- Turns with a valve's handle and drives the stem along. It takes all the thrust.
- Datum: the nut's inner end, outward positive.
- Bonnet: stainless male thread 14 x 1, its end at 11 when shut and 9.2 when open.
- Stem: hexagon 6.9 across flats ending at 11.5, then a 6.4 pin that passes through.
- Two half rings, 10 outside and 2 thick, rest on a face at 14 and pull the stem.
- A plug with a 16 x 1 thread closes the outer end and seats on the same face. It is removable.
- Handle: aluminium, bore 19.0, 21.5 deep; the nut must never turn in it.
- 2.5 N m and 2,040 N; bake at 200 °C.
- 200 a year.

Stainless on stainless would gall under this thrust, so the nut is bronze, turned from bar. It fills the handle's bore, at 18.9 across and 21.5 long.

From the inner end comes 10 mm of 14 x 1 thread and a 2 mm relief. Then a 2 mm floor, with a 6.6 hole for the pin, carries the half rings. The outer 7.5 mm takes the plug, again with a relief at the bottom so that the plug can seat.

Aluminium outgrows bronze: a 19 mm bore opens about 0.025 mm more at 200 °C, nearly all of a 0.03 press fit. The grip is therefore a band with a straight knurl of 1 mm pitch, 19.10 across, which bites into the bore. It runs from 10.5 to 15.5, over the floor and reliefs, where its squeeze cannot close a thread.

A band 19.03 across would bite too little: 0.015 mm a side when cold and about 0.0025 mm at 200 °C, so the nut could turn in the handle. At 19.10 it bites 0.05 mm a side when cold. That leaves about 0.037 mm a side at 200 °C, where 2.5 N m presses some 60 teeth, 5 mm long, at about 23 MPa, which the aluminium bears. The model shows the band plain, at the diameter over its teeth.

The model, in CadQuery:

```python
"""Drive nut."""

import cadquery as cq

EDGE = 0.3
PLAY = 0.1
PIN_D = 6.4
DRIVE_THREAD = 14
HANDLE_H = 22.5
HANDLE_BORE = 19
LIP_T = 1
# the nut grips by a knurled band between its two threads: straight, 1 mm pitch, drawn plain at its size over the teeth
PRESS, BAND_FROM, BAND_TO = 0.1, 10.5, 15.5
DRIVE_NUT_DEPTH, DRIVE_NUT_FLOOR = 12, 2
RELIEF, RELIEF_W, PIN_HOLE = 0.4, 2, PIN_D + 0.2
PLUG_THREAD = 16
DRIVE_NUT_D = HANDLE_BORE - PLAY
DRIVE_NUT_L = HANDLE_H - LIP_T
PLUG_L = DRIVE_NUT_L - DRIVE_NUT_DEPTH - DRIVE_NUT_FLOOR


def turned(*outline):
    """A solid of revolution about z, from (diameter, z) corners."""
    return (
        cq.Workplane("XZ")
        .polyline([(d / 2, z) for d, z in outline])
        .close()
        .revolve(360, (0, 0, 0), (0, 1, 0))
    )


def bore(d, z, depth):
    """A cylinder of diameter d, from z up."""
    return cq.Workplane("XY", origin=(0, 0, z)).circle(d / 2).extrude(depth)


DRIVE_NUT = [(DRIVE_NUT_D - 2 * EDGE, 0), (DRIVE_NUT_D, EDGE), (DRIVE_NUT_D, BAND_FROM - EDGE), (HANDLE_BORE + PRESS, BAND_FROM),
             (HANDLE_BORE + PRESS, BAND_TO), (DRIVE_NUT_D, BAND_TO + EDGE), (DRIVE_NUT_D, DRIVE_NUT_L)]

nut = (
    turned((0, DRIVE_NUT_L), (0, 0), *DRIVE_NUT)
    .cut(bore(PIN_HOLE, 0, DRIVE_NUT_L))
    # drive thread, from below
    .cut(bore(DRIVE_THREAD, 0, DRIVE_NUT_DEPTH))
    .cut(bore(DRIVE_THREAD + RELIEF, DRIVE_NUT_DEPTH - RELIEF_W, RELIEF_W))
    # plug thread, from above
    .cut(bore(PLUG_THREAD, DRIVE_NUT_L - PLUG_L, PLUG_L))
    .cut(bore(PLUG_THREAD + RELIEF, DRIVE_NUT_L - PLUG_L, RELIEF_W))
)

result = nut
```
